Twelve spokes a year go into the end leg wheels of a walking robot that runs dry and is mended by students, each linking a hub plate to a foot block. Along the spoke from the wheel's axis, the hub plate lies flat on one face out to 49 mm, with 2.2 mm holes at 21 mm, 5.5 mm to either side of the centre line; the foot block, 12 mm thick, lies on that same face from 60 mm, with 2.2 mm holes on the centre line at 75 and 85 mm, and ends at 100 mm, where the sole begins. The axle's head turns with the wheel and fills a radius of 10.4 mm beside the plate, and the foot, at 105 mm and in the middle of the block's thickness, brings 70 N along the spoke and 49 N sideways.

A plain strip does this job, so I saw it from 9 mm plywood and drill it in a jig. Plywood suits dry use, its crossed layers resist splitting at the screws, and a new one can be sawn and drilled within the hour.

Sideways push is the hard case. At the hub plate's edge it acts on a 56 mm lever, and the 70 N, 10.5 mm off the spoke's middle plane, can add to it: 49 N x 56 mm + 70 N x 10.5 mm, 3479 N mm, on a 25 x 9 mm section, 337 mm³, gives 10.3 MPa. With 0.3 MPa of plain compression that is about 10.6 MPa, which is mild for plywood.

The root starts at 15 mm, 4.6 mm clear of the axle's head, and so gets a 34 mm lap on the hub plate. The tip stops at 97 mm, 3 mm short of the sole, so the foot block alone carries the sole. Both laps are glued with epoxy, and the screws in the 2.2 mm holes clamp them while it sets.

The part in CadQuery (millimetres):

```python
"""End spoke."""

import cadquery as cq

WOOD_HOLE = 2.2
SPOKE_T = 9
SHOE_SCREWS = (75, 85)
END_LEG = dict(root=15, tip=97, width=25, screws=21, gauge=11)
SHOE_HOLES = [(r, 0) for r in SHOE_SCREWS]


def root_holes(leg):
    return [(leg["screws"], side * leg["gauge"] / 2) for side in (-1, 1)]


leg = END_LEG

strip = (
    cq.Workplane("XY")
    .center((leg["root"] + leg["tip"]) / 2, 0)
    .rect(leg["tip"] - leg["root"], leg["width"])
    .extrude(SPOKE_T)
)
holes = (
    cq.Workplane("XY")
    .pushPoints(root_holes(leg) + SHOE_HOLES)
    .circle(WOOD_HOLE / 2)
    .extrude(SPOKE_T)
)

result = strip.cut(holes)
```
